We need a pin that carries the swing of a fork in the drive room down to the change-over contacts below it. Heights are from the fork's underside, and the pin stands 135 mm from the swing axis.

The fork is 8 thick with a 10.2 hole, and an M10 lock nut, about 11.5 high, goes on top. From 0.5 to 8.5 below, the pin passes a curved slot 17 wide in a steel plate, and that slot's ends stop the swing at 32°. The contact carrier's arm lies from 85.5 to 101.5 below, with a flared bore of 16.25. The drive is lowered from above, so the pin has to find that bore blind. The contacts need 16 N m. If the limit switches fail, the slot's end pushes back with about 1.2 kN. Oil all round, 300 a year.

The pin is a cantilever hanging from the fork, loaded at the carrier's arm. 16 N m at 135 mm is about 120 N. Some 94 mm down, that makes 11 N m; the stop's 1.2 kN, 4.5 mm down, only 5.

I take 16 mm bright C45 bar and, but for two flats, leave its outside as bought, since it suits both the slot and the bore. Bending stress is 11,000 / 402 = 27 MPa and the tip moves about 0.05 mm, so the contacts follow the fork closely.

At the top the bar steps down to an M10 stud 23 long. Fork and nut take 19.5, and the stud's chamfer starts at 21.8, so that a full thread stands out above the nut. On a stud 20 long the chamfer would start at 18.8, still inside the nut's locking end. The step lies flat on the fork, and the nut's clamping force there takes the bending, not the thread in its loose hole. A round bar gives a spanner no hold while that lock nut is tightened, so the pin has two flats, 13 across, from 65 to 77 below the fork. There they meet neither slot nor bore, and the bending is under a third of what it is at the fork.

The pin is 104.5 long below the fork. Its last 3 mm taper by 2 a side to find the bore. That taper ends up below the arm, so full diameter fills the bore's whole depth.

The model, in FreeCAD:

```python
"""Selector pin."""

import FreeCAD as App
import Part
from FreeCAD import Vector

ARM_Z = 1600
ARM_PIN_D = 16
ARM_STUD = (10, 23)
ARM_FLATS = (13, -77, -65)  # across flats, and the heights between which they lie
FORK_Z = 1701.5


def section(*points):
    """Half a section as (radius, height), to be revolved about z."""
    corners = [Vector(radius, 0, height) for radius, height in points]
    return Part.Face(Part.makePolygon(corners + corners[:1]))


end, r, stud, top = ARM_Z - 3 - FORK_Z, ARM_PIN_D / 2, ARM_STUD[0] / 2, ARM_STUD[1]
profile = section((0, end), (r - 2, end), (r, end + 3), (r, 0), (stud, 0), (stud, top - 1.2), (stud - 1.2, top), (0, top))

result = profile.revolve(Vector(0, 0, 0), Vector(0, 0, 1), 360)
across, low, high = ARM_FLATS
for y in (across / 2, -across / 2 - r):  # for the spanner that holds the pin while its nut is tightened
    result = result.cut(Part.makeBox(4 * r, r, high - low, Vector(-2 * r, y, low)))
Part.show(result)
```
